- Joins a removable foot pedal to the pump lever of a lift table.
- Datum: the point along the socket's axis where it rests against the edge of the base's floor plate when the pedal is up.
- Inward: the pump lever, a 12.7 mm S355 plate. Its end can be shaped to suit, and may reach to 10 mm short of the datum.
- Outward: a round pedal bar, 16 mm in diameter, starting at the datum. An M8 bolt crosses it 33 out and is screwed into the bar.
- The foot presses 284 out, with up to 800 N if a user stands on it.
- The socket must not let the bar wobble, and it meets the floor plate after every stroke.
- 1,500 a year, used indoors.

Square tube suits all three neighbours. Its flat sides seat the bolt, rest on the floor plate and take a flat tongue on the lever.

- **Section:** 25 x 25 with 4 mm walls, which leaves 17 mm inside. The 16 mm bar slides in easily, and the bolt draws it against one wall, which takes up the sideways play and clamps it.
- **Strength:** at the tongue's end the moment is 800 N x 294 mm = 235 N·m, and the tube, with its rounded corners, sees about 130 MPa. S355 carries that and welds to the lever.
- **Length 80:** 55 mm outward supports the bar well past its bolt, and 25 inward gives room for the tongue and its weld.
- **Bolt hole:** 8.5 mm through both side walls, at mid height, where bending hardly stresses them.

It is sawn from stock tube and drilled, then welded and powder coated.

CAD program (FreeCAD, mm):

```python
"""Pedal socket."""

import FreeCAD as App
import Part
from FreeCAD import Vector

SOCKET = 25
SOCKET_WALL = 4
SOCKET_R = 5
SOCKET_FROM = -25
SOCKET_TO = 55
SOCKET_BOLT = 33


def rounded_bar(size, r):
    """A square bar along the socket, its long edges rounded."""
    bar = Part.makeBox(
        SOCKET_TO - SOCKET_FROM, size, size, Vector(SOCKET_FROM, -size / 2, -size / 2)
    )
    long_edges = [e for e in bar.Edges if abs(e.tangentAt(e.FirstParameter).x) > 0.99]
    return bar.makeFillet(r, long_edges)


socket = rounded_bar(SOCKET, SOCKET_R).cut(
    rounded_bar(SOCKET - 2 * SOCKET_WALL, SOCKET_R - SOCKET_WALL)
)

bolt_hole = Part.makeCylinder(
    4.25, 2 * SOCKET, Vector(SOCKET_BOLT, -SOCKET, 0), Vector(0, 1, 0)
)

result = socket.cut(bolt_hole)
Part.show(result)
```
